Two of these carry the floor of a hen house, one along each long wall, 6,000 a year. Take the middle of the lower edge next to the wall as datum. The space between the gables is 768 mm long. Wall screws of 3.5 mm arrive at -300, 0 and 300 mm, 6 mm up, and reach 24 mm in. The floor is a 6 mm sheet whose edge lies 40.5 mm from the wall and whose top is 14 mm up. On it slides a tray 18 mm high, with its side 42 mm from the wall, which this piece must guide. A sloping guide strip is fixed on top, 2 mm clear of the tray, by two 50 mm screws from below at ±240 mm, 20 mm from the wall. Litter, tray and hens put about 110 N on each bearer, in damp and droppings.

One rebated spruce moulding does three jobs: it carries the floor, guides the tray and holds up the guide strip.

The ledge is 20 mm wide and 8 mm thick, so a 6 mm floor on it has its top at 14 mm. The body beside it is 40 mm wide and 34 mm high. Its face stands 2 mm from the tray as a kerb, and its top is 20 mm above the floor, which gives the 2 mm over the tray.

The ledge bends across the grain, its weak direction. Even with all 110 N at its tip, the stress is 110 × 20 / (768 × 8² / 6) = 0.27 MPa. The three wall screws take 37 N each in shear. They also keep the bearer from tipping about its lower edge, only 6 mm below them: with the load at the ledge's tip, 60 mm from the wall, each is pulled by up to 110 × 60 / (3 × 6) = 367 N. At about 11 N/mm² in spruce, the thread holds 3.5 × 24 × 11 = 920 N and the 7 mm head 7² × 11 = 540 N, so the head has a margin of 1.5 when new and dry. Under lasting load in damp, wood keeps only about half its strength, and the head's 270 N then falls short of the 367 N. The floor is glued to both ledges and takes part of this tipping off the screws, but how much is not known. The wall screws must therefore move up from 6 to 14 mm, in wall and bearer alike: the pull falls to 110 × 60 / (3 × 14) = 157 N, and the head keeps a margin of 1.7 even in lasting damp.

Pilot holes for them go 25 mm in. The guide's screws pass through clearance holes, countersunk underneath, and leave 16 mm of thread in the guide. The bearer is sawn to 768 mm, drilled in a jig and stained.

CAD program (OpenSCAD, mm):

```openscad
// Floor bearer.

$fn = 96;

THICK = 16;
LEG = 40; // width of legs and rafters
PLAY = 1;
GAP = 2;
LENGTH = 800;
GROUND = 48;
FLOOR_SCREWS_X = [-300, 0, 300];
FLOOR_SCREW_UP = 6;
LEDGE_W = 20;
LEDGE_H = 8;
FLOOR_T = 6;
FLOOR_Z = GROUND + LEDGE_H + FLOOR_T;
TRAY_H = 18;
GUIDE_Z = FLOOR_Z + TRAY_H + GAP;
GUIDE_SCREWS = [for (x = [-240, 240]) [x, LEG / 2]];
BIG = 3.5;
PILOT = 2.5;
CLEAR = 3.8;
FRAME_SCREW = 40;
eps = 0.01;

module rebated_section(width, height, step_y, step_z) {
    polygon([[0, 0], [width, 0], [width, step_z], [step_y, step_z], [step_y, height], [0, height]]);
}

module floor_bearer_section() {
    rebated_section(LEG + LEDGE_W, GUIDE_Z - GROUND, LEG, LEDGE_H);
}

module bearer() {
    difference() {
        rotate([90, 0, 90])
            linear_extrude(LENGTH - 2 * THICK, center = true)
                floor_bearer_section();

        // Pilot holes, a little deeper than the screw reaches.
        for (x = FLOOR_SCREWS_X)
            translate([x, -eps, FLOOR_SCREW_UP])
                rotate([-90, 0, 0])
                    cylinder(d = PILOT, h = FRAME_SCREW - THICK + PLAY + eps);

        // Countersunk from below.
        for (p = GUIDE_SCREWS)
            translate([p[0], p[1], -eps]) {
                cylinder(d = CLEAR, h = GUIDE_Z - GROUND + 2 * eps);
                cylinder(r1 = BIG + eps, r2 = 0, h = BIG + eps);
            }
    }
}

bearer();
```
